This part joins a drone's folding arm root to its motor mount. Datum: the floor of the root's socket, where the part starts.

The socket has a 25.4 mm bore, in which the part is bonded, and ends at 32 mm. A level M3 bolt crosses it at 21 mm. The motor mount clamps a 25 mm round from 232 to 258 mm, where it has a stop, and a 3 mm peg enters from above at 246 mm to keep the motor upright. The motor's axis is at 308 mm.

Two 3 mm leads and one of 1.5 mm run inside from end to end. The rotor lifts with up to 25 N, and a hand may press down on the motor with 42 N. Every gram costs flight power. The arm works outdoors. Six go into each drone, 120 a year.

Socket and clamp ask for a 25 mm round, 258 mm long, and the leads ask for a hollow one. Drawn tube of 7075-T6 with a 0.8 mm wall weighs about 44 g and needs only sawing, drilling in a jig and anodising.

The worst bending is at the socket's mouth: 42 N x 276 mm = 11.6 N m. On a section modulus of 357 mm³ that is 33 MPa, far below the alloy's yield, which leaves room for knocks. Full thrust lifts the motor end by about 0.55 mm.

The bolt's 3.4 mm holes lie level, on the neutral axis for these loads. The peg's hole, also 3.4 mm, goes through the upper wall only. It is where bending acts, but just 62 mm from the motor, so the moment there is under a quarter of the greatest.

CAD program (FreeCAD, mm):

```python
"""Arm tube. Z runs outward from the socket's floor, and -X is up."""

import FreeCAD as App
import Part
from FreeCAD import Vector

CLEAR = {2.2: 2.4, 2.9: 3.2, 3: 3.4, 4: 4.5, 5: 5.5, 6: 6.6, 8: 8.4}
SLIP = 0.4  # on the diameter, between the peg and its hole
SLEEVE_BOLT = 37
MOTOR_S = 324  # along the arm from its root
TUBE_D = 25
TUBE_WALL = 0.8
TUBE_START, TUBE_STOP = 16, -50
ARM_TUBE = MOTOR_S + TUBE_STOP - TUBE_START
PEG_X, PEG_D = -62, 3  # clocks the motor upright on the tube
X = Vector(1, 0, 0)
Y = Vector(0, 1, 0)
OVER = 1  # the cutters run past the walls at both ends


def bore(shape, at, way, d, depth):
    return shape.cut(Part.makeCylinder(d / 2, depth + 2 * OVER, Vector(*at) - way * OVER, way))


ARM_TUBE_HOLES = [((0, -TUBE_D / 2, SLEEVE_BOLT - TUBE_START), Y, CLEAR[3], TUBE_D), ((-TUBE_D / 2, 0, ARM_TUBE + PEG_X - TUBE_STOP), X, PEG_D + SLIP, 3 * TUBE_WALL)]
d = TUBE_D
length = ARM_TUBE
cross_holes = ARM_TUBE_HOLES
wall = TUBE_WALL

piece = Part.makeCylinder(d / 2, length).cut(Part.makeCylinder(d / 2 - wall, length))
for at, way, hole, depth in cross_holes:
    piece = bore(piece, at, way, hole, depth)

result = piece
Part.show(result)
```
